A boat's litter bin rides on a carriage with one rail on each side, and this is that rail. Rollers 50 in diameter and 16 wide are fixed to the hull; from the first, the others are 1,012 and 1,432 aft. They must carry the rail and hold it down. It travels 900 aft. With the bin home, four cross tubes join the rail at 637, 912, 1187 and 1462, and the load's centre is at 1,102. Bin, litter and carriage weigh 1.2 kN, half on each rail. An 8 mm plunger on the hull at 1,500 locks the rail at both ends of travel. A rubber stop block, held by an upright M8 screw at 37, travels with the rail between the first two rollers. The hull's side ends at 1,530. Wet and gritty; 120 a year.

Rollers that both carry and hold down want a rail that wraps them, so I use a stock 6061 channel with its open side toward the rollers. At 63.5 × 25.4 × 6.35 it has 50.8 mm between the flanges, which gives the 50 mm rollers 0.8 mm of play. The drawn position sizes it: 600 N acts 570 mm beyond the last roller, and 342 N m over 10,500 mm³ gives 33 MPa, with the welds further out where the moment is lower. It is sawn to 1,545 mm, from just ahead of the first roller's centre to just inside the hull's end. Two 10 mm holes through the back, 900 apart, take the 8 mm plunger with some slack. One 8.5 mm hole through both flanges takes the stop block's screw. The rail stays uncoated, since rollers would wear paint off and clog.

CAD program (CadQuery, mm):

```python
"""Channel. Its back lies on z = 0. x runs aft; with the bin home, the first roller's centre is at x = 818."""

import cadquery as cq

HALF_GAP = 500
PLATE = 4.76
STOUT = 6.35
BLOCK = 12.7
INNER = HALF_GAP - PLATE  # inboard face of a side plate
CHANNEL, CARRIAGE_Z, CARRIAGE_XS, BIN_TRAVEL = (63.5, 25.4, STOUT), 420, (800, 2345), 900
CARRIAGE_Y = INNER - BLOCK - 1 - CHANNEL[1]  # the channels' backs
BUMPER_X, BUMPER_Y = 855, CARRIAGE_Y + (CHANNEL[1] + STOUT) / 2
BIN_LATCH = (2318, CARRIAGE_Z)  # locks the carriage at home, and drawn
LATCH_PIN = 8

height, flange, wall = CHANNEL

latch_holes = (
    cq.Workplane("XY")
    .pushPoints([(x, 0) for x in (BIN_LATCH[0], BIN_LATCH[0] - BIN_TRAVEL)])
    .circle((LATCH_PIN + 2) / 2)
    .extrude(wall)
)
bumper_holes = (
    cq.Workplane("XZ", origin=(0, height / 2, 0))
    .center(BUMPER_X, BUMPER_Y - CARRIAGE_Y)
    .circle(8.5 / 2)
    .extrude(height)
)

result = (
    cq.Workplane("YZ")
    .workplane(offset=CARRIAGE_XS[0])
    .polyline([
        (-height / 2, 0),
        (height / 2, 0),
        (height / 2, flange),
        (height / 2 - wall, flange),
        (height / 2 - wall, wall),
        (-height / 2 + wall, wall),
        (-height / 2 + wall, flange),
        (-height / 2, flange),
    ])
    .close()
    .extrude(CARRIAGE_XS[1] - CARRIAGE_XS[0])
    .cut(latch_holes)
    .cut(bumper_holes)
)
```
